Two leads, 6.5 and 5.5 mm thick, rise side by side out of a servo motor's cable outlet with their axes 8.8 mm apart, and one piece must seal both against dust and water jets to IP65 and stop either from being pulled, pushed or twisted. Measured up from the gasket the outlet stands on, its roof lies between 12.5 and 15.5 mm, with holes of 8 and 7 mm for the leads; just under the roof a 15.5 mm square is free between four screw bosses and the end walls, and 20 mm along the middle of the leads' row. Below, the gasket has a slot 16.8 mm long and 8 mm wide, lengthwise along the row of leads, through which the cores must pass freely, and 10,000 motors a year each take one.

One yoke for both leads cannot turn, which two round bushes could. I mould it in TPU straight onto the sheaths, so it grips them without clamps. Each lead is held over 9 mm: 3 mm in the roof and a 6 mm sleeve below, 1.1 mm thick.

A plate 15 mm square and 2.5 mm thick lies under the roof and takes a pull. Two legs, 2 mm thick, stand on the gasket either side of its slot and take a push. The space between them, 11 mm wide, leaves the 8 mm slot clear for the cores. The plate's square outline, close between the screw bosses and the end walls, stops any twist.

The necks are 8.3 and 7.3 mm across in holes of 8 and 7 mm, so each is squeezed 0.15 mm all round and seals. A small chamfer at the top of each neck leads it into its hole.

The model, in OpenSCAD:

```openscad
// Signal bush. One yoke on both leads: its plate lies under the outlet's roof, its legs stand on the gasket, and its necks are squeezed in the roof's holes.

$fn = 96;
eps = 0.01;

DRAFT = 1;
SIGNAL_H = 15.5;
SIGNAL_CABLE_X = 4.4;
ENCODER_CABLE_D = 6.5;
BRAKE_CABLE_D = 5.5;
BUSH_WALL = 0.75;
BUSH_L = 3;
ANCHOR_SQUEEZE = 0.15;
YOKE_W = 15;
YOKE_T = 2.5;
YOKE_LEG_T = 2;
SLEEVE_L = 6;
SLEEVE_WALL = 1.1;
SIGNAL_LEADS = [[SIGNAL_CABLE_X, ENCODER_CABLE_D], [-SIGNAL_CABLE_X, BRAKE_CABLE_D]];

YOKE_R = 1;
YOKE_DRAFT = 0.5;
NECK_CHAMFER = 0.3;

roof = SIGNAL_H - BUSH_L;

// Block with rounded corners, narrowing towards the gasket.
module yoke_block() {
    c = YOKE_W / 2 - YOKE_R;
    hull()
        for (x = [-c, c], y = [-c, c])
            translate([x, y, 0])
                cylinder(h = roof, r1 = YOKE_R - roof * tan(YOKE_DRAFT), r2 = YOKE_R);
}

// Drafted channel between the legs, open at both ends.
module leg_gap() {
    top = roof - YOKE_T;
    half = YOKE_W / 2 - YOKE_LEG_T;
    low = half + eps * tan(DRAFT);
    high = half - top * tan(DRAFT);
    rotate([90, 0, 90])
        linear_extrude(height = 2 * YOKE_W, center = true)
            polygon([[-low, -eps], [low, -eps], [high, top], [-high, top]]);
}

module boot(d) {
    neck = d / 2 + BUSH_WALL + ANCHOR_SQUEEZE;
    sleeve = d / 2 + SLEEVE_WALL;
    rotate_extrude()
        polygon([
            [0, roof - SLEEVE_L],
            [sleeve - 0.1, roof - SLEEVE_L],
            [sleeve, roof],
            [neck, roof],
            [neck, SIGNAL_H - NECK_CHAMFER],
            [neck - NECK_CHAMFER, SIGNAL_H],
            [0, SIGNAL_H]
        ]);
}

difference() {
    union() {
        difference() {
            yoke_block();
            leg_gap();
        }
        for (lead = SIGNAL_LEADS)
            translate([lead[0], 0, 0])
                boot(lead[1]);
    }
    for (lead = SIGNAL_LEADS)
        translate([lead[0], 0, 0])
            cylinder(h = SIGNAL_H + eps, d = lead[1]);
}
```
